A dispenser has a recess up its back for tubes, cords and a drain. This part closes it, yet comes off for service.

Seen from behind, x runs right from the recess's left edge and z up from the body's underside:
- The recess is up to 375 mm wide and 457 mm high. Cords leave at its foot.
- Four M6 nuts sit at x −19 and 394, z 67 and 397. Their heads stand 1.5 mm off the body.
- A drain hose tail at x 344, from z 5 to 53, must stay reachable for its clamp.
- The body is lowered through a counter opening that leaves 7 mm behind it at the upper nuts and 6 mm at the top. Screw heads are 3.3 mm high.
- It must not drum or bow between the nuts.
- Out of sight, indoors, sometimes damp. 3,000 a year.

Nobody sees this panel, so I use 1.2 mm galvanised steel instead of stainless. It measures 431 by 436 mm and overlaps the recess by 28 mm at each side, enough for the screws.

A flat sheet would be slack between nuts 413 mm apart across and 330 mm up. Folded edges would stiffen only the rim, so I emboss five upright ribs, 346 mm long, 12 mm wide at the root and 58 mm apart. They are 3 mm high: with the nut heads and the sheet, 1.5 + 1.2 + 3 = 5.7 mm, inside the 7 mm behind the body. They stiffen the height; across the width the sheet stays softer, so drumming is still to be tested.

A notch 50 mm wide and 60 mm high leaves the hose tail open to a screwdriver. The outline, the 6.6 mm holes and the ribs can all be made on a turret punch in one setting.

The model, in FreeCAD:

```python
"""Rear cover, seen from behind: x runs right, y up, and z out from the nut heads.
x = 0 lies 135 mm right of the recess's left edge, y = 0 lies 103 mm below the body's underside."""

import FreeCAD as App
import Part
from FreeCAD import Vector

THIN = 1.2
SPILL_AT = (-209, 264)
BACK_X, BACK_Z, BACK_SCREWS = (-268, 163), (112, 548), (170, 500)  # rear cover


def box(xs, ys, zs):
    return Part.makeBox(xs[1] - xs[0], ys[1] - ys[0], zs[1] - zs[0], Vector(xs[0], ys[0], zs[0]))


BACK_RIBS, RIB_L, RIB_W, RIB_H, RIB_R = [-sum(BACK_X) / 2 + 58 * i for i in range(-2, 3)], 340, 6, 3, 2
BACK_NOTCH = (SPILL_AT[0] - 25, SPILL_AT[0] + 25, 60)  # at the drain

notch = box((-BACK_NOTCH[1], -BACK_NOTCH[0]), (0, BACK_Z[0] + BACK_NOTCH[2]), (0, THIN))
holes = [
    Part.makeCylinder(3.3, THIN, Vector(-x, z, 0))
    for z in BACK_SCREWS
    for x in (BACK_X[0] + 9, BACK_X[1] - 9)
]
cover = box((-BACK_X[1], -BACK_X[0]), BACK_Z, (0, THIN)).cut(Part.makeCompound([notch] + holes))

# embossed ribs
half_w, half_l = RIB_W / 2 + RIB_H, RIB_L / 2 + RIB_H
rib = box((-half_w, half_w), (-half_l, half_l), (-1, RIB_H))  # 1 mm foot below the slopes
rib = rib.makeFillet(RIB_R + RIB_H, [e for e in rib.Edges if e.BoundBox.ZLength > RIB_H])
rib = rib.makeChamfer(RIB_H, [e for e in rib.Edges if e.BoundBox.ZMin > RIB_H - 0.01])
ribs = [rib.translated(Vector(x, sum(BACK_Z) / 2, 0)) for x in BACK_RIBS]

raised = [r.translated(Vector(0, 0, THIN)) for r in ribs]
result = cover.multiFuse(raised).cut(Part.makeCompound(ribs)).removeSplitter()
Part.show(result)
```
